This is the flexible body of a vacuum cup that lifts oily body panels. We need 5,000 a year.

Datum: the top face of the aluminium insert's flange, on the cup's axis, z up. The flange is 30 mm across and 2.5 mm thick. A 48 mm disc runs from z = -2.5 to -8.5, with six 4 mm through holes on a 39 mm circle and an 8 mm air bore in the middle. A holder occupies the space from z = 2 upwards.

The sealing edge is 125 mm in diameter, at most 65 mm below the datum when relaxed. Panels are flat or domed down to 160 mm radius. The body takes up 25 mm of height.

At -0.6 bar it should hold 587 N straight down and 426 N sideways. Air must reach the whole face as freely as the bore lets it. It works at -10 to 70 °C. Silicone is banned.

Oil and the silicone ban lead to nitrile rubber, 60 Shore A, pressed and cured on the primed insert. It covers the disc by 2.5 mm above and below and flows through the holes.

One fold, 100 mm across, gives the travel. The upper cone is 4.5 mm thick so that the vacuum doesn't cave it in. The returning cone is 3 mm, so that it bends easily. An 8.5 mm inside radius turns the fold into a stiff hoop. The 62 mm throat stretches 35% to come off the mould's mandrel.

The lip is 1.5 mm thick and touches first, because the tread starts 2.5 mm higher. The tread's 14° cone thickens the skirt yet nearly follows the dome. Its pads grip, and 24 drains total 52 mm², matching the bore's 50.

Eight tied supports stop the stroke at 38 mm, or 25.5 on the tightest dome, which meets the 25. With the fold and all above it, supports included, 6 mm lower, that dome would leave under 20 and miss the 25 by over 5. The lip lies 63.5 mm below the datum, within the 65. By estimate the full 587 N is missed, narrowly even on dry sheet, and needs a pull test. The 426 N sideways is missed too: the lip's whole area gives 736 N of suction at best, which holds 368 N at a friction of 0.5 on dry sheet and 74 N at 0.1 on an oil film. No body of this size is sure to hold the 426 N on oil. The gripper therefore needs more cups, and their number is for the lead engineer to settle: on each, the load straight down plus ten times the load sideways must stay within half of what the pull test holds on oily sheet. That leaves under 30 N sideways even with no weight on the cup. Only a sideways pull on oily sheet that proves a better grip may lower the ten.

The part in CadQuery (millimetres):

```python
"""Bellows. Vulcanised on to the insert; the finished part has z = 0 at the top face of the insert's flange.

The bellows' own heights below stand on the plane of the lip, and the last step lowers them by BOSS_Z.
"""

import cadquery as cq
from math import cos, hypot, radians, sin, tan

LIP_D = 125  # the sealing edge
BAND_D, BAND_H, BAND_R = 127.5, 3, 0.3  # the upright band round it
SKIRT_ANGLE = 26.5
LAND_D = 77.5  # a faint crease, inside which the skirt goes on at the ribs' slope
WAIST_D, WAIST_R = 64.5, 2.3  # where the land and the cone that returns from the fold would meet; the radius keeps the wall at 3
FOLD_D, FOLD_Z, FOLD_H, FOLD_R = 100, 35.3, 5.4, 0.8
LEDGE_D, LEDGE_R = 97, 1.5  # where both cones meet the fold's rim, and the upper cone's blend
HINGE_R = 3  # the returning cone's blend, about which it swings at every pick
CONE_ANGLE = 38
BOSS_D, BOSS_Z, BOSS_R, BLEND_R = 54.5, 63.5, 1.5, 5
SEAM = 0.3  # the groove round the flange, where the mould bites on the insert
RING_D, RING_R = 116, 2.5
RIBS, RIB_W, RIB_R, RIB_ANGLE, RIB_L = 12, 4.8, 1.3, 20, 23
RIB_H = RING_R - 0.1  # the ribs run out just under the ring's crest
ROOT_R = 0.4  # blends ring and ribs into the skirt
CONE_WALL, RETURN_WALL = 4.5, 3  # a thick upper cone that the vacuum doesn't cave in, and a supple returning one
COVER = 2.5  # rubber over and under the anchor disc
MOUTH_D = 12  # the roof's opening, where the mould shuts on the insert
THROAT_D = 62  # inside the waist; it stretches by less than half over the mould's mandrel
IN_WAIST_R, IN_ROOF_R, IN_LIP_R = 3, 3, 1
IN_FOLD_R = 8.5  # makes the fold a hoop that stays round when the load draws the bellows open
LIP_WALL, LIP_LEAN, LIP_ROOT_D = 1.5, 0.5, 118  # a thin, smooth lip that hangs from the ring and bends by itself
TREAD_D, TREAD_Z = 114, 2.5  # the tread's outer edge, so far over the lip that the lip touches first
SOLE_ANGLE = 14  # thickens the skirt against being drawn in; much flatter, and the tread holds the lip off R160 work
TREAD_RINGS, TREAD_PITCH, TREAD_W, TREAD_H = 5, 5, 3.5, 1.2  # friction pads whose edges wipe the oil off
DRAINS, DRAIN_W = 24, 1.8  # lead air and oil from the lip to the middle, together as wide as the passage
STROKE = 38  # from the lip to the supports that the sheet comes to lie on; R160 work leaves 25.5 of it
SUPPORTS, SUPPORT_W, SUPPORT_L, SUPPORT_PCD, DRAFT = 8, 3, 8, 25, 1  # ribs under the roof
BRACE_D, BRACE_GAP = SUPPORT_PCD, 3  # the ring that ties them; air passes under it
NECK_D, NECK_H, NECK_AF, NECK_ROOT_R = 25, 10, 22, 0.5  # for a 22 spanner
FLANGE_D = 30
DISC_D, DISC_H = 48, 6  # anchor in the rubber
KEY_HOLES, KEY_D, KEY_PCD = 6, 4, 39  # the rubber flows through them
DISC_Z = -COVER - DISC_H
CHAMFER = 0.5
ROOF_Z = BOSS_Z + DISC_Z - COVER
SKIRT_SLOPE, CONE_SLOPE = tan(radians(SKIRT_ANGLE)), tan(radians(CONE_ANGLE))
WAIST_Z = BAND_H + (BAND_D - LAND_D) / 2 * SKIRT_SLOPE + (LAND_D - WAIST_D) / 2 * tan(radians(RIB_ANGLE))


def skirt(r):
    """The point of the skirt's upper face at radius r."""
    return r, BAND_H + (BAND_D / 2 - r) * SKIRT_SLOPE


def under_lip(r):
    """The point of the lip's underside at radius r."""
    return r, skirt(r)[1] - LIP_WALL / cos(radians(SKIRT_ANGLE))


def sole(r, above=0):
    """The point at radius r of the tread's face, or so far above it."""
    return r, TREAD_Z + (TREAD_D / 2 - r) * tan(radians(SOLE_ANGLE)) + above


def crossing(a, slope_a, b, slope_b):
    """Where two cones meet, each given by a point and its slope."""
    r = (b[1] - a[1] + slope_a * a[0] - slope_b * b[0]) / (slope_a - slope_b)
    return r, a[1] + slope_a * (r - a[0])


def half_section(*corners):
    """A sketch to revolve about z, through corners (r, z) or (r, z, radius)."""
    points = [cq.Vector(corner[0], corner[1], 0) for corner in corners]
    section = cq.Sketch().face(cq.Wire.makePolygon(points, close=True))
    for r, z, radius in (corner for corner in corners if len(corner) == 3):
        section = section.vertices(cq.selectors.NearestToPointSelector((r, z, 0))).fillet(radius).reset()
    return section


def revolved(section):
    """The solid that a half section sweeps about z."""
    return cq.Workplane("XZ").placeSketch(section).revolve(360, (0, 0), (0, 1))


def bellows_skin():
    """The rubber body as one solid: boss, cone, fold, waist, and the skirt with its ring and ribs."""
    fold_top = FOLD_Z + FOLD_H
    ring_r, ring_z = skirt(RING_D / 2)
    lean = radians(RIB_ANGLE)
    rib = (
        cq.Workplane(cq.Plane(origin=(ring_r, 0, ring_z), xDir=(0, -1, 0), normal=(-cos(lean), 0, sin(lean))))
        .placeSketch(cq.Sketch().rect(RIB_W, 2 * RIB_H).vertices().fillet(RIB_R).reset())
        .extrude(RIB_L)
    )
    ribs = cq.Workplane("XY").polarArray(0, 0, 360, RIBS).eachpoint(lambda loc: rib.val().moved(loc))
    outline = half_section(
        (0, 0), (BAND_D / 2, 0), (BAND_D / 2, BAND_H, BAND_R), skirt(LAND_D / 2),
        (WAIST_D / 2, WAIST_Z, WAIST_R),
        (LEDGE_D / 2, FOLD_Z, HINGE_R), (FOLD_D / 2, FOLD_Z), (FOLD_D / 2, fold_top, FOLD_R), (LEDGE_D / 2, fold_top, LEDGE_R),
        (BOSS_D / 2, fold_top + (LEDGE_D - BOSS_D) / 2 * CONE_SLOPE, BLEND_R), (BOSS_D / 2, BOSS_Z, BOSS_R), (0, BOSS_Z))
    outline = (
        outline.push([cq.Location((ring_r, ring_z, 0), (0, 0, 1), -90)])
        .circle(RING_R)
        .reset()
        .clean()
    )

    def on_skirt(edge):
        return all(
            abs(p.z - skirt(hypot(p.x, p.y))[1]) < 1e-3 and LAND_D / 2 + 0.1 < hypot(p.x, p.y) < ring_r + RING_R
            for p in (edge.positionAt(0), edge.positionAt(0.5), edge.positionAt(1)))

    return revolved(outline).union(ribs).edges().filter(on_skirt).fillet(ROOT_R)


def bellows_room():
    """The air inside the rubber, from the lip to the insert, round the tread and the supports."""
    return_slope = 2 * (FOLD_Z - WAIST_Z) / (LEDGE_D - WAIST_D)
    on_return = (LEDGE_D / 2, FOLD_Z + RETURN_WALL * (1 + return_slope**2) ** 0.5)
    on_cone = (LEDGE_D / 2, FOLD_Z + FOLD_H - CONE_WALL / cos(radians(CONE_ANGLE)))
    tread = cq.Workplane("XY")
    for ring in range(TREAD_RINGS):
        outer = TREAD_D / 2 - ring * TREAD_PITCH
        inner = outer - TREAD_W
        tread = tread.union(revolved(half_section(
            sole(inner), sole(outer), sole(outer, 2 * TREAD_H), sole(inner, 2 * TREAD_H))))
    drains = (
        cq.Workplane("XY")
        .polarArray(LIP_D / 4, 0, 360, DRAINS)
        .box(LIP_D / 2, DRAIN_W, 2 * FOLD_Z, combine=False)
    )
    tread = tread.cut(drains)
    room = revolved(half_section(
        (0, 0), (LIP_D / 2, 0), (*under_lip(LIP_D / 2 - LIP_LEAN), IN_LIP_R), (*under_lip(LIP_ROOT_D / 2), IN_LIP_R),
        sole(TREAD_D / 2, TREAD_H), (*sole(THROAT_D / 2, TREAD_H), IN_WAIST_R),
        (THROAT_D / 2, on_return[1] - (LEDGE_D - THROAT_D) / 2 * return_slope, IN_WAIST_R),
        (*crossing(on_return, return_slope, on_cone, -CONE_SLOPE), IN_FOLD_R),
        (*crossing(on_cone, -CONE_SLOPE, (0, ROOF_Z), 0), IN_ROOF_R),
        (MOUTH_D / 2 + CHAMFER, ROOF_Z), (MOUTH_D / 2, ROOF_Z + COVER), (0, ROOF_Z + COVER)))
    supports = (
        cq.Workplane("XY", origin=(0, 0, STROKE))
        .polarArray(SUPPORT_PCD / 2, 0, 360, SUPPORTS)
        .slot2D(SUPPORT_L, SUPPORT_W)
        .extrude(ROOF_Z - STROKE, taper=-DRAFT)
    )
    tip_z = STROKE + BRACE_GAP
    root_w = SUPPORT_W + 2 * (ROOF_Z - tip_z) * tan(radians(DRAFT))
    brace = revolved(half_section(
        ((BRACE_D - SUPPORT_W) / 2, tip_z), ((BRACE_D + SUPPORT_W) / 2, tip_z),
        ((BRACE_D + root_w) / 2, ROOF_Z), ((BRACE_D - root_w) / 2, ROOF_Z)))
    return room.cut(tread).cut(supports).cut(brace)


def insert_outside():
    """The insert without its port: neck with flats, flange and keyed anchor disc."""
    neck = revolved(half_section(
        (0, 0), (NECK_D / 2, 0), (NECK_D / 2, NECK_H - CHAMFER), (NECK_D / 2 - CHAMFER, NECK_H), (0, NECK_H)))
    neck = neck.intersect(cq.Workplane("XY").box(NECK_AF, FLANGE_D, 3 * NECK_H))
    anchor = revolved(half_section(
        (0, DISC_Z), (DISC_D / 2 - CHAMFER, DISC_Z), (DISC_D / 2, DISC_Z + CHAMFER),
        (DISC_D / 2, -COVER - CHAMFER), (DISC_D / 2 - CHAMFER, -COVER),
        (FLANGE_D / 2, -COVER), (FLANGE_D / 2, 0), (0, 0)))
    reach = (NECK_D + FLANGE_D) / 4  # between the neck and the flange's rim
    neck_root = cq.selectors.BoxSelector((-reach, -reach, -0.1), (reach, reach, 0.1), boundingbox=True)
    keys = (
        cq.Workplane("XY")
        .polarArray(KEY_PCD / 2, 0, 360, KEY_HOLES)
        .circle(KEY_D / 2)
        .extrude(DISC_Z - COVER)
    )
    return neck.union(anchor).edges(neck_root).fillet(NECK_ROOT_R).cut(keys)


skin, room, metal = bellows_skin(), bellows_room(), insert_outside()
result = (
    skin.cut(room)
    .translate((0, 0, -BOSS_Z))
    .cut(metal)
    .faces(">Z")
    .edges(cq.selectors.RadiusNthSelector(0))
    .chamfer(SEAM)
)
```
